Each of a pump's four syringes hangs from a plastic valve manifold by a head that joins its glass barrel to a 1/4-28 port and lets a user change the syringe by hand. From the manifold's underside, the port is 7 mm deep, threaded for 5.5 mm and then 5.5 mm wide, with a 1.8 mm passage in its flat floor; the barrel, 18 mm outside and 14.6 mm in the bore, begins 6.8 mm below, under a flat gasket of 15 x 18 x 1 mm that is to be squeezed to 0.8 mm. A sensor 11 mm across hangs 19 mm from the syringe's axis and the next syringe 30 mm from it, the liquid is water, ethanol, methanol, acetonitrile, ethyl acetate, hexane or dichloromethane at up to 10 bar, and 400 heads are needed a year.

Everything here lies on one axis, so the head is turned, from 316L, which withstands all seven liquids.

- **Nose:** it reaches 7 mm into the port and seals on the floor, which keeps liquid out of the thread. The body stops 1 mm short of the manifold, so the nose always seats first. Pressure presses it on: 167 mm² x 1 N/mm² = 167 N.
- **Bore:** 1.8 mm, like the passage behind it.
- **Relief:** a 5 mm neck below the thread gives the threading tool room to run out.
- **Socket:** 18.3 mm wide and 10 mm deep. Glass would crack in a press fit, so the 0.15 mm gap is for glue, behind the gasket. If pressure reached the barrel's whole rim, 87 N would pull on 520 mm² of glue, only 0.17 N/mm².
- **Outside:** 22 mm, knurled for the fingers. It leaves 2.5 mm to the sensor and 8 mm to the next head.

The part in FreeCAD (millimetres):

```python
"""Syringe head, nose up; z = 0 is the socket's floor, 6 mm below the manifold's underside."""

import FreeCAD as App
import Part
from FreeCAD import Vector

PORT_D = 6.35
PORT_DEPTH = 7


def turned(*corners):
    """Revolves a section of (radius, z) corners."""
    points = [Vector(radius, 0, z) for radius, z in corners]
    section = Part.Face(Part.makePolygon(points + points[:1]))
    return section.revolve(Vector(0, 0, 0), Vector(0, 0, 1), 360)


head = turned((0.9, 0), (9.15, 0), (9.15, -10), (11, -10), (11, 4), (10, 5), (2.5, 5), (2.5, 7), (PORT_D / 2, 7), (PORT_D / 2, 10.8),
              (2.5, 11.5), (2.5, 6 + PORT_DEPTH), (0.9, 6 + PORT_DEPTH))

result = head
Part.show(result)
```
